Corner block for the 58 mm high drawer housing of a fishing seat box, 6,000 a year.

Datum: the latching hook's centreline, the long wall's outer face and its lower edge.
- The wall ends 23.5 mm to the left. Its screws enter there, 5 mm behind the face, 15 and 43 mm up.
- A hook rises from below: 8 mm wide, 13 high, 1.5 to 12.5 mm in front of the face, with an eye 7 mm out and 8 up. The unit above needs the same hook.
- A 4 x 40 mm pin must lock the hook and slide 14.5 mm clear. Its slider is 5 mm long and 7 high, with a sprung tooth that needs a click at each end.
- A unit tipped back on its pins must stop at about 100 degrees.
- At the open end the block stops the drawer: lugs pass 10 mm behind the face, the drawer's side 27.5 mm.
- Up to 600 N downwards; wet and gritty.

Wall joint, latch, hook and drawer stop all meet here, so one PA6-GF30 moulding does the lot, with slides for the pin's bore, the hook's eye and the screw holes.

A 2.5 mm plate lies on the wall's face, and a wing wraps round its end for the two screws. The wing reaches 26 mm behind the face: 16 mm in the way of the drawer's lugs, 1.5 mm clear of its side.

The hook from below enters an 11 mm notch, with 1.5 mm to spare on each side. The pin runs in a 4.4 mm bore through both cheeks, so it is held on either side of the hook. Two notches 14.5 mm apart catch the slider's tooth, shut and open.

Above the latch a bar stands 16 mm out from the wall; it lands first when a unit is tipped back. The housing is cored from behind to keep its walls even. The block's smallest section, at the notch's mouth, is about 175 mm², so 600 N makes only 3 to 4 MPa.

The model, in CadQuery:

```python
"""Left deep corner."""

import cadquery as cq

DRAFT = 1
RIB_DRAFT = 0.5
WALL = 2.5
CLEAR = 3.8
UNIT_W = 445
DEEP = 58
PORT_Y = 5
PORT_Z = 15
HOOK_X, HOOK_W, HOOK_TOP, HOOK_R, HOOK_CORE, CORNER_IN, CORNER_WING = 199, 8, 13, 4.5, 3, 32, 26
CORNER_OUT = HOOK_X - UNIT_W / 2
HOOK_OUT = 12.5
CATCH_FACE = 12
CATCH_FRAME = 13.5
CATCH_BAR = 16
PIN_OUT = 7
PIN_Z = 8
PIN_L = 40
PIN_HOLE = 4.4
EYE = 5
CHEEK = 3
CATCH_SPAN, CATCH_LOW, CATCH_TOP, NOTCH, NOTCH_TOP = (-21.5, 31), 2.5, 24, 5.5, 14.5
PIN_TIP = CATCH_SPAN[1] - PIN_L  # pressed in flush with the catch's end, the pin lies in both cheeks
SLIDER_X, SLIDER_L, SLIDER_H, CATCH_TRAVEL = NOTCH + CHEEK, 5, 7, NOTCH - PIN_TIP
THUMB, THUMB_T = (7, 28.5, -4.5, 3.2), 1.5
CLICK_X = 9
CLICK_LOW = 4.4
CLICK_T = 2.2
CLICK_H = 1.3
CLICK_FLANK, CLICK_LEAD = 1.7, 3.2  # a steep flank keeps it shut, and a longer ramp draws it fully open


def front(y):
    """Upright plane with x and z as its axes; it faces the viewer."""
    return cq.Workplane("XZ", origin=(0, y, 0))


def side(x):
    return cq.Workplane("YZ", origin=(x, 0, 0))


def poly(points, r=0):
    sketch = cq.Sketch().polygon([*points, points[0]])
    return sketch.vertices().fillet(r) if r else sketch


def rect(x0, x1, y0, y1, r=0):
    return poly([(x0, y0), (x1, y0), (x1, y1), (x0, y1)], r)


def click(x, z, lead):
    """The tooth on a slider's finger, and its notch."""
    return [(x - lead, z), (x + CLICK_FLANK, z), (x + 0.7, z + CLICK_H), (x - 0.7, z + CLICK_H)]


height = DEEP

x0, x1 = CATCH_SPAN
block = (
    front(-WALL)
    .placeSketch(rect(CORNER_OUT - WALL, CORNER_IN, 0, height))
    .extrude(-WALL, taper=RIB_DRAFT)
)
block = block.union(
    front(-WALL)
    .placeSketch(rect(CORNER_OUT - WALL, CORNER_OUT, 0, height))
    .extrude(-WALL - CORNER_WING, taper=RIB_DRAFT)
)
block = block.union(
    front(-WALL)
    .placeSketch(rect(x0, x1, CATCH_LOW, CATCH_TOP, 1))
    .extrude(CATCH_FACE - WALL, taper=DRAFT)
)
block = block.union(
    front(-CATCH_FACE)
    .placeSketch(rect(x0 + 1, -NOTCH - 0.5, CATCH_LOW + 0.5, CATCH_TOP - 3, 1.5))
    .extrude(CATCH_FRAME - CATCH_FACE, taper=25)
)
# the bar that stops a tipped unit
block = block.union(
    front(-CATCH_FACE)
    .placeSketch(rect(x0 + 0.5, x1 - 0.5, NOTCH_TOP + 0.5, CATCH_TOP - 0.5, 1.5))
    .extrude(CATCH_BAR - CATCH_FACE, taper=5)
)
block = block.union(
    front(-WALL)
    .placeSketch(rect(-6, 6, CATCH_TOP - 1, height))
    .extrude(HOOK_OUT - WALL, taper=DRAFT)
)
block = block.union(
    front(-WALL)
    .placeSketch(rect(x0, x1, height - 4, height))
    .extrude(HOOK_OUT - WALL, taper=DRAFT)
)

eye = (
    front(-WALL)
    .placeSketch(rect(-HOOK_W / 2, HOOK_W / 2, height - 2, height + HOOK_TOP))
    .extrude(HOOK_OUT - WALL, taper=RIB_DRAFT)
    .faces("<Y")
    .edges(">Z")
    .fillet(HOOK_R)
)
eye = eye.cut(side(0).moveTo(-PIN_OUT, height + PIN_Z).circle(EYE / 2).extrude(HOOK_W, both=True))
eye = eye.cut(
    side(HOOK_W / 2 - WALL).moveTo(-PIN_OUT, height + 2).circle(HOOK_CORE / 2).extrude(-HOOK_W)
)
block = block.union(eye)

block = block.cut(
    front(0)
    .placeSketch(rect(-3.5, 3.5, CATCH_TOP + 0.5, height - WALL))
    .extrude(HOOK_OUT - 3, taper=DRAFT)
)
block = block.cut(
    front(-CATCH_FRAME)
    .placeSketch(rect(-NOTCH, NOTCH, -5, NOTCH_TOP))
    .extrude(-CATCH_FRAME, taper=RIB_DRAFT)
)
block = block.cut(
    front(-CATCH_FACE)
    .placeSketch(
        rect(
            SLIDER_X - 0.1,
            SLIDER_X + SLIDER_L + CATCH_TRAVEL + 0.1,
            PIN_Z - SLIDER_H / 2 - 0.3,
            PIN_Z + SLIDER_H / 2 + 0.3,
        )
    )
    .extrude(WALL - CATCH_FACE, taper=RIB_DRAFT)
)
# room for the finger
block = block.cut(
    front(-CATCH_FACE)
    .placeSketch(rect(NOTCH - 1, CORNER_IN, PIN_Z + THUMB[3] - 0.4, NOTCH_TOP + 0.5))
    .extrude(-THUMB_T - 0.1, taper=DRAFT)
)
for x, lead in ((CLICK_X, CLICK_FLANK), (CLICK_X + CATCH_TRAVEL, CLICK_LEAD)):
    block = block.cut(
        front(-CATCH_BAR)
        .polyline(click(x, PIN_Z + CLICK_LOW + CLICK_T, lead))
        .close()
        .offset2D(0.2, "intersection")
        .extrude(CATCH_FACE - THUMB_T - 0.1 - CATCH_BAR, taper=DRAFT)
    )
block = block.cut(
    front(0)
    .placeSketch(
        poly(
            [
                (x0 + WALL, CATCH_LOW + WALL),
                (-SLIDER_X, CATCH_LOW + WALL),
                (-SLIDER_X, NOTCH_TOP + 3),
                (x1 - WALL, NOTCH_TOP + 3),
                (x1 - WALL, CATCH_TOP - WALL),
                (x0 + WALL, CATCH_TOP - WALL),
            ],
            1,
        )
    )
    .extrude(CATCH_FRAME - 3, taper=DRAFT)
)
block = block.cut(
    front(0)
    .placeSketch(rect(x0 + 3, x1 - 3, NOTCH_TOP + 3.3, CATCH_TOP - 2.8, 1))
    .extrude(CATCH_BAR - 3, taper=DRAFT)
)
block = block.cut(
    side(PIN_TIP - 1).moveTo(-PIN_OUT, PIN_Z).circle(PIN_HOLE / 2).extrude(PIN_L + 2)
)
block = block.cut(
    side(CORNER_OUT)
    .pushPoints([(PORT_Y, PORT_Z), (PORT_Y, height - PORT_Z)])
    .circle(CLEAR / 2)
    .extrude(-WALL - 1)
)

result = block
```
